Datum: the seam with the waste cup, on the filter's axis; up is positive.

- Job: joins the cup to the sponge chamber. It turns the rising jet outward so that waste drops, then strains the water.
- Above: the chamber's spigot, 70.4 mm across, enters 6.3 mm from the seam at +24. The sponge's foot rests at +17.5 and must take in water over its whole face.
- Below: the cup's spigot, 68.3 mm across and 9.5 mm high. Two lugs, 11.5 × 2.4 mm, sit at +5.5 and reach 35.2 mm radius. Locks in 25°, by hand.
- A swirl rotor, 32 mm across, turns on a 2.5 mm pin. Its upper thrust face is at −12.5, the pin's end at −4.9.
- Four cage posts with 2.7 mm bores, at 20.6 mm radius, end at −5 and are joined for good.
- Load: 7 N from the full cup. Flow 800 L/h.
- 150,000 a year.

Everything here shares one axis, so a single ABS moulding carries it all, with two slides for the bayonet's windows.

The middle is a dish that hangs into the cup. Its underside rises as a cone from the rotor's boss, so the jet turns outward. The pin's hole is blind and stops at −4.9, which sets the rotor's end float. Three 2.5 mm holes flush the dish and drain it.

Round the dish, the strainer floor has 28 slots of 6.6 × 3.6 mm, 587 mm² in all, so 800 L/h passes at 0.38 m/s. Fourteen ribs hold the sponge 5 mm above them, and water spreads under its whole face.

Four pegs, 5 mm long, locate the cage for cementing. The cup's lugs ride over a 0.2 mm detent, light for the hand. The windows' edges carry 7 N over about 14 mm², or 0.5 MPa.

CAD program (CadQuery, mm):

```python
"""Collar."""

import math
import cadquery as cq

WALL = 1.8
DRAFT = 0.55
SKIRT_DRAFT = 1
PLAY = 0.15
COLLAR_Z = 102.5
CHAMBER_Z = 126.5
CUP_TURN = -5
CAGE_TURN = 33
SOCKET_WALL = 2.5
LUG_OUT = 0.9
TWIST = 25
DETENT_R = 2
DETENT_TURN = 10.2
CUP_DETENT = 0.2
WINDOW_W, WINDOW_H, ENTRY = 11.9, 2.8, 23  # the entry groove's width in degrees
CUP_LUG_Z = 5.5
COLLAR_R = 36.8
COLLAR_H = CHAMBER_Z - COLLAR_Z
COLLAR_BORE = COLLAR_R - SOCKET_WALL
STRAINER_Z = 115
SEAT_R = 35.3
STRAINER_AT = 29.7
STRAINER_SLOTS = 28
DRAINS, DRAIN_AT, DRAIN_R = 3, 5.8, 1.25
DISH_R, DISH_Z, BOSS_R, BOSS_Z = 24.8, 97.5, 3.2, 90
POSTS = 4
POST_AT = 20.6
PEG_R = 1.25
PEG_H = 5
HUB_H = 11.6
PIN_R = 1.25
PIN_L = 20
SWIRL_FLOAT = 0.8
PIN_Z = BOSS_Z - SWIRL_FLOAT - HUB_H
SPONGE_Z = 120
RIB_T = 1.3


def lean(height, angle=DRAFT):
    """What a drafted wall leans over that height."""
    return height * math.tan(math.radians(angle))


def revolved(*points, corners=None, angle=360):
    """A half section (radius, height) revolved about Z; corners gives the points that are rounded, by number."""
    section = cq.Sketch().polygon([*points, points[0]])
    for k, radius in (corners or {}).items():
        corner = cq.selectors.NearestToPointSelector((*points[k], 0))
        section = section.vertices(corner).fillet(radius).reset()
    return cq.Workplane("XZ").placeSketch(section).revolve(angle, (0, 0, 0), (0, 1, 0))


def windows(z):
    return cq.Workplane("XY").box(WINDOW_W, 200, WINDOW_H).edges("|Y").fillet(0.6).translate((0, 0, z))


def entries(bore, rim, z, detent):
    """Two grooves from a socket's rim to its windows; the lug rides up a round rib at the end of each, its detent, and drops behind the window's edge."""
    end, floor, start = z + math.copysign(WINDOW_H / 2, z - rim), bore + LUG_OUT + PLAY, TWIST + ENTRY / 2
    slope = lean(abs(end - rim), SKIRT_DRAFT)
    rib = revolved((0, rim), (DETENT_R - slope, rim), (DETENT_R, end), (0, end)).val()
    ribs = (
        cq.Workplane("XY")
        .polarArray(bore + LUG_OUT - detent + DETENT_R, 90 - DETENT_TURN, 360, 2)
        .eachpoint(lambda loc: rib.moved(loc), True)
    )
    groove = revolved((bore - 0.5, rim), (floor + slope, rim), (floor, end), (bore - 0.5, end), angle=start - 9)
    grooves = groove.rotate((0, 0, 0), (0, 0, 1), 90 - start).union(
        groove.rotate((0, 0, 0), (0, 0, 1), 270 - start)
    )
    return grooves.cut(ribs)


floor, dish, boss = STRAINER_Z - COLLAR_Z, DISH_Z - COLLAR_Z, BOSS_Z - COLLAR_Z
stop, hole = PIN_Z + PIN_L - COLLAR_Z, PIN_R - 0.02  # the pin bottoms in its hole, which sets the rotor's end float
collar = revolved(
    (COLLAR_BORE, 0), (COLLAR_R, 0), (COLLAR_R + lean(COLLAR_H), COLLAR_H), (SEAT_R, COLLAR_H), (SEAT_R - lean(COLLAR_H - floor), floor),
    (DISH_R - WALL + lean(floor - dish, SKIRT_DRAFT), floor), (DISH_R - WALL, dish + WALL), (17, dish + WALL), (BOSS_R, boss + 3.8),
    (BOSS_R - 0.2, stop + WALL), (0, stop + WALL), (0, stop), (hole, stop), (hole, boss + 0.5), (hole + 0.3, boss), (BOSS_R - 0.2, boss), (BOSS_R, boss + 2),
    (17.3, dish), (DISH_R, dish), (DISH_R + lean(floor - dish, SKIRT_DRAFT), floor - WALL), (COLLAR_BORE - lean(floor - WALL, SKIRT_DRAFT), floor - WALL),
    corners={5: 1.5, 6: 0.6, 18: 1, 19: 0.6, 20: 0.6})

strainer = (
    cq.Workplane("XY", origin=(0, 0, floor))
    .polarArray(STRAINER_AT, 0, 360, STRAINER_SLOTS)
    .slot2D(6.6, 3.6)
    .extrude(-WALL)
)
collar = collar.cut(strainer)

# ribs hold the sponge off the strainer, so that its whole face takes in water
ribs = (
    cq.Workplane("XY", origin=(0, 0, floor))
    .polarArray(STRAINER_AT - 0.5, 180 / STRAINER_SLOTS, 360, STRAINER_SLOTS // 2)
    .rect(8, RIB_T)
    .extrude(SPONGE_Z - STRAINER_Z, taper=DRAFT)
)
collar = collar.union(ribs)

# the jet flushes the dish, and it drains when it is lifted out
drains = (
    cq.Workplane("XY", origin=(0, 0, boss))
    .polarArray(DRAIN_AT, 0, 360, DRAINS)
    .circle(DRAIN_R)
    .extrude(dish - boss)
)
collar = collar.cut(drains)

peg = cq.Solid.makeCone(PEG_R - lean(PEG_H), PEG_R, PEG_H)
pegs = (
    cq.Workplane("XY", origin=(0, 0, dish - PEG_H))
    .polarArray(POST_AT, CAGE_TURN - CUP_TURN, 360, POSTS)
    .eachpoint(lambda loc: peg.moved(loc), True)
)
collar = collar.union(pegs)

collar = collar.cut(entries(COLLAR_BORE, 0, CUP_LUG_Z, CUP_DETENT))
collar = collar.cut(windows(CUP_LUG_Z).cut(cq.Workplane("XY").cylinder(COLLAR_H, DISH_R + 2)))

result = collar
```
